Two of these, joined back to back, form one overhead runway for a hand-pushed bridge. Heights are from the runway's underside, lengths from its middle.

- Length 6980. It hangs at +3150 and -2650.
- Inside run wheels 64 in diameter, on a track from 12 to 28 either side of the middle, with their axles 37 up. The trucks reach 66 up.
- Guide rollers of 19 need a slot of 22 in the underside.
- Hangers grip a head 50 wide and 32 high on a neck 16 high, with an M8 bolt across it 16 below the top.
- Stop blocks 68.5 wide sit inside, centred at ±3470 and at one of ±2920, on M10 bolts 27 and 63 up.
- Load: 6.4 kN at mid-span, for at most 20 mm of sag.
- Damp hall with glass splinters. 120 a year.

A long, constant section with a slot, a box and a head suits roll forming, and 120 pieces make over 800 m a year. I use 5 mm S355 strip, bent to an inner radius of 5 throughout.

The half is 180 high. Its lip is the wheels' running face, its wall and shoulder close the box against splinters, and the neck leads up to the head. Two halves have a second moment of about 8.6 million mm⁴, so 6.4 kN over 5800 mm gives some 14.5 mm of sag and 104 MPa.

The stop holes are punched at ±3470 and ±2920, and the hanger holes lie at ±3150 and ±2650. Being symmetrical, one piece serves as either half, and either end can be the long overhang. The 9 mm holes in the head are drilled after welding, so that they line up across both halves.

The part in CadQuery (millimetres):

```python
"""Near runway half. Punched alike at both ends, so that either can be the overhang."""

import cadquery as cq

BAY_X = 5800
TRACK_W, TRACK_T, TRACK_SLOT = 80, 5, 22  # the halves are welded over a gauge bar that holds the slot to 0.5
NECK_H, HEAD_W, HEAD_H = 16, 50, 32
RUNWAY_H = 180
RUNWAY_END = 3240
FAR_L, NEAR_L = 6430, 6980
STOP_T = 40
STOP_Z = 45
STOP_BOLT_PITCH = 36
CLEAR = {4: 4.5, 5: 5.5, 6: 6.6, 8: 9, 10: 11, 12: 13.5, 16: 17.5}
BOTH = (-1, 1)


def track_half(height, length):
    """A track half: lip, wall, shoulder, neck and head, bent to an inner radius of the sheet's thickness."""
    t, box = TRACK_T, height - HEAD_H - NECK_H
    wall, head, neck = TRACK_W / 2, HEAD_W / 2, box + NECK_H
    outline = [
        (TRACK_SLOT / 2, 0), (wall, 0), (wall, box), (t, box), (t, neck), (head, neck), (head, height), (0, height),
        (0, height - t), (head - t, height - t), (head - t, neck + t), (0, neck + t),
        (0, box - t), (wall - t, box - t), (wall - t, t), (TRACK_SLOT / 2, t),
    ]
    inner = [(wall - t, t), (wall - t, box - t), (t, box), (t, neck), (head - t, neck + t), (head - t, height - t)]
    outer = [(wall, 0), (wall, box), (0, box - t), (0, neck + t), (head, neck), (head, height)]

    def along(corners):
        return lambda e: any(abs(e.Center().y - y) < 0.01 and abs(e.Center().z - z) < 0.01 for y, z in corners)

    return (
        cq.Workplane("YZ")
        .polyline(outline)
        .close()
        .extrude(length / 2, both=True)
        .edges("|X")
        .filter(along(inner))
        .fillet(t)
        .edges("|X")
        .filter(along(outer))
        .fillet(2 * t)
    )


def holes(d, y, points):
    """Tools for holes that go in through the sheet from its outer face at y."""
    return cq.Workplane("XZ", origin=(0, y, 0)).pushPoints(points).circle(d / 2).extrude(TRACK_T)


OVERHANG_STOP = FAR_L - (NEAR_L + STOP_T) / 2  # opposite the far runway's end, from the near runway's middle


def runway_clamps(length):
    return [s * BAY_X / 2 - RUNWAY_END + length / 2 for s in BOTH]


height = RUNWAY_H
length = NEAR_L
clamps = runway_clamps(NEAR_L)
more_stops = [s * OVERHANG_STOP for s in BOTH]

stops = [s * (length - STOP_T) / 2 for s in BOTH] + more_stops
stop_bolts = [(x, STOP_Z + s * STOP_BOLT_PITCH / 2) for x in stops for s in BOTH]
clamp_bolts = [(s * x, height - HEAD_H / 2) for x in clamps for s in BOTH]

result = (
    track_half(height, length)
    .cut(holes(CLEAR[10], TRACK_W / 2, stop_bolts))
    .cut(holes(CLEAR[8], HEAD_W / 2, clamp_bolts))  # for the clamps' cross bolts
)
```
